- Job: keep dust and splash out of a round service opening, Ø84, in the top of a robot's turret.
- The face round the opening is left as cast, so it is slightly rough and uneven.
- The lid is a flat aluminium plate, 2 thick, 98 × 92, with R8 corners, centred on the opening.
- Four M3 screws hold it, at x = ±41, y = ±38 from the opening's centre. Each passes through a spacer, Ø6 and 2 high, which stands on the casting and sets the gap.
- Walls at y = ±47 limit the room.
- The lid comes off when the screws beneath it must be reached. 400 robots a year, one opening each.

An as-cast face needs a seal that follows its unevenness, so this is soft closed-cell foam, 3 mm thick. The spacers let it down to 2 mm. A third of its thickness is squeezed, and there is still some pressure where the casting is low.

The outline is the lid's own, 98 × 92 mm with R8 corners, and the opening is 84 mm, the same as the casting's. The narrowest part of the band is then 4 mm, at the middle of the long sides. The spacer holes are 6.4 mm and sit at the centres of the corner radii, which leaves 4.8 mm of foam to the edge all round each corner. One stroke of a steel-rule die cuts the piece.

The model, in build123d:

```python
"""Lid gasket."""

import math
from build123d import *

BASE = Location()
GASKET_WIDTH = 3
TURRET_OPENING = 84
LID_HALF = (49, 46)
LID_SCREWS = (41, 38)
LID_GASKET = 3
LID_SPACER_D = 6


def rim(circles, inset=0.0, z=0.0):
    """The outline that runs anticlockwise round circles (x, y, r) like a belt; it is hollow where r is negative."""
    wheels, runs = [(Vector(x, y, z), r - inset) for x, y, r in circles], []
    for (a, r), (b, s) in zip(wheels, wheels[1:] + wheels[:1]):
        turn = math.atan2((b - a).Y, (b - a).X) - math.acos((r - s) / (b - a).length)
        out = Vector(math.cos(turn), math.sin(turn))
        runs.append((a + out * r, b + out * s))
    return Wire([edge for (p, q), (after, _) in zip(runs, runs[1:] + runs[:1])
                 for edge in (Edge.make_line(p, q), Edge.make_tangent_arc(q, q - p, after))])


def oblong(x0, x1, y0, y1, r):
    """Circles for the rim of a rectangle with round corners."""
    return [(x0 + r, y0 + r, r), (x1 - r, y0 + r, r), (x1 - r, y1 - r, r), (x0 + r, y1 - r, r)]


def corners(place, x, y):
    return [place * Pos(i * x, j * y) for i, j in ((-1, -1), (1, -1), (1, 1), (-1, 1))]


def disc(place, d, hole=0):
    return Face(Wire.make_circle(d / 2, Plane(place)), [Wire.make_circle(hole / 2, Plane(place))] if hole else [])


def flat_spots(places, frame=BASE):
    return [tuple((frame.inverse() * place).position)[:2] for place in places]


LID_RIM = oblong(-LID_HALF[0], LID_HALF[0], -LID_HALF[1], LID_HALF[1], 8)
LID_SPOTS = flat_spots(corners(BASE, *LID_SCREWS))
outline = Face(rim(LID_RIM))
opening = disc(BASE, TURRET_OPENING)
screws = LID_SPOTS
hole = LID_SPACER_D + 0.4
reach = 0
thick = LID_GASKET

with BuildPart() as piece:
    with BuildSketch():
        add(outline)
        add(opening, mode=Mode.SUBTRACT)
        if screws:
            eye = hole + 2 * GASKET_WIDTH + 0.4
            with Locations(*((x, y + math.copysign(reach / 2, y)) for x, y in screws)):
                SlotOverall(eye + reach, eye, rotation=90) if reach else Circle(eye / 2)
            add(outline, mode=Mode.INTERSECT)
            with Locations(*screws):
                Circle(hole / 2, mode=Mode.SUBTRACT)
    extrude(amount=thick)

result = piece.part
```
